Encoders in a robot keep their position from a lithium pack while the power is off. Pack and circuit board should come out of the cast base together, on the lid of a side opening.

Measured from the opening's middle:
- Opening 74 x 66 mm, in a recess 96 x 74 mm with 5.5 mm corners.
- M3 threads in the recess at (±42.5, ±25).
- Pack: 85 g, 69 mm long, 30 mm high; two ears 2 mm thick, with M3 holes 62 mm apart at mid-height.
- Board: 66 x 30 mm, on four M3 standoffs with 3 mm studs, 58 x 22 mm apart.
- No screw end may stand out on the outside.
- Earthed by contact with the bare recess.
- 1,000 a year, dry indoor use.

Pack and board both have to pass a 66 mm high opening, and each is 30 mm high. I centre them 16 mm below and above the middle. That leaves 2 mm between them and 2 mm to each edge.

The lid is laser cut DC01 steel, 3 mm thick. This thickness takes six M3 threads directly, six turns each, with no nuts or inserts. The standoffs' 3 mm studs end flush with the outside, and so does a 5 mm screw through a 2 mm ear. The pack's threads are at (±31, -16), the board's at (±29, 5) and (±29, 27).

The outline, 95 x 73 mm with 5 mm corners, has 0.5 mm of play all round. Four 3.4 mm holes stand at the sides, where the lid laps the wall by 10.5 mm. Black-passivated zinc plating keeps the contact with the base conductive.

CAD program (CadQuery, mm):

```python
"""Battery hatch. Comes off by four screws with the battery and its board, while everything stays plugged in."""

import math
import cadquery as cq


def polar(r, angle, about=(0, 0)):
    return (about[0] + r * math.cos(math.radians(angle)), about[1] + r * math.sin(math.radians(angle)))


def pairs(*points):
    """Each point and its twin across the centre line."""
    return [(x, side * y) for x, y in points for side in (1, -1)]


def swung(points, angle, about):
    """Points of a sub-assembly that stands at about, turned by angle."""
    return [polar(y, angle + 90, polar(x, angle, about)) for x, y in points]


CLEAR = {3: 3.4, 4: 4.5, 5: 5.5, 6: 6.6, 8: 9}
WINDOW_R = 5.5
HATCH_L = 96
HATCH_H = 74
HATCH_T = 3
HATCH_SCREWS = pairs((-42.5, 25), (42.5, 25))
BATTERY_AT, BATTERY_SCREW_Y, BOARD_AT = (0, -16), 31, (0, 16)
BOARD_HOLES = pairs((-11, 29), (11, 29))

BATTERY_TAPS, BOARD_TAPS = swung(pairs((0, BATTERY_SCREW_Y)), 90, BATTERY_AT), swung(BOARD_HOLES, 90, BOARD_AT)


hatch_blank = (
    cq.Workplane("XY")
    .rect(HATCH_L - 1, HATCH_H - 1)
    .extrude(-HATCH_T)
    .edges("|Z")
    .fillet(WINDOW_R - 0.5)
    .faces(">Z")
    .workplane(origin=(0, 0, 0))
    .pushPoints(HATCH_SCREWS)
    .hole(CLEAR[3])
)

result = (
    hatch_blank.faces(">Z")
    .workplane(origin=(0, 0, 0))
    .pushPoints(BATTERY_TAPS + BOARD_TAPS)
    .hole(3)
)
```
